When a robot's printing head is off the arm, its side plate needs a small raised spot to rest against a stand, so that the painted plate itself isn't marked. The plate is 10 mm thick and has two clearance holes for M4 x 16 screws, 23 mm apart, put in from its inner side. The spot should stand about 10 mm proud of the outer face and stay within 20 x 50 mm about the holes, because the plate's edge is close. It may carry the whole head, 45 kg, set down by hand in a dry workshop. 400 are wanted a year.

A plain block is enough: 15 x 43 mm, laser-cut from 10 mm 6061-T6 plate, with 2 mm corners. The plate's thickness gives the height, so neither face needs milling.

The screws come from behind. I tap both holes M4 right through, and no head stands on the resting face. A 16 mm screw passes the 10 mm side plate and has 6 mm left, one and a half diameters of thread, and its tip stays 4 mm below the surface. The holes lie on the centre line, 10 mm from each end.

The head's weight, 440 N over about 640 mm², presses with 0.7 MPa, so the size follows from the screws and not from the load.

CAD program (FreeCAD, mm):

```python
"""Rest pad. It lies on the side plate's outer face at z = 0; x and y count from the head's origin, so the middle between the two holes is at (-408.5, -108.5)."""

import FreeCAD as App
import Part
from FreeCAD import Vector

PLATE = 10
REST_PAD = (-416, -401, -130, -87)
CORNER_RADIUS = 2
SCREW_SIZE = 4

REST_PAD_SCREWS = tuple((sum(REST_PAD[:2]) / 2, y) for y in (REST_PAD[2] + 10, REST_PAD[3] - 10))

x0, x1, y0, y1 = REST_PAD
pad = Part.makeBox(x1 - x0, y1 - y0, PLATE, Vector(x0, y0, 0))
upright = [e for e in pad.Edges if abs(e.CenterOfMass.z - PLATE / 2) < 1e-6]
pad = pad.makeFillet(CORNER_RADIUS, upright)

# M4 threads, modelled at their nominal diameter
for x, y in REST_PAD_SCREWS:
    pad = pad.cut(Part.makeCylinder(SCREW_SIZE / 2, PLATE + 2, Vector(x, y, -1)))

result = pad
Part.show(result)
```
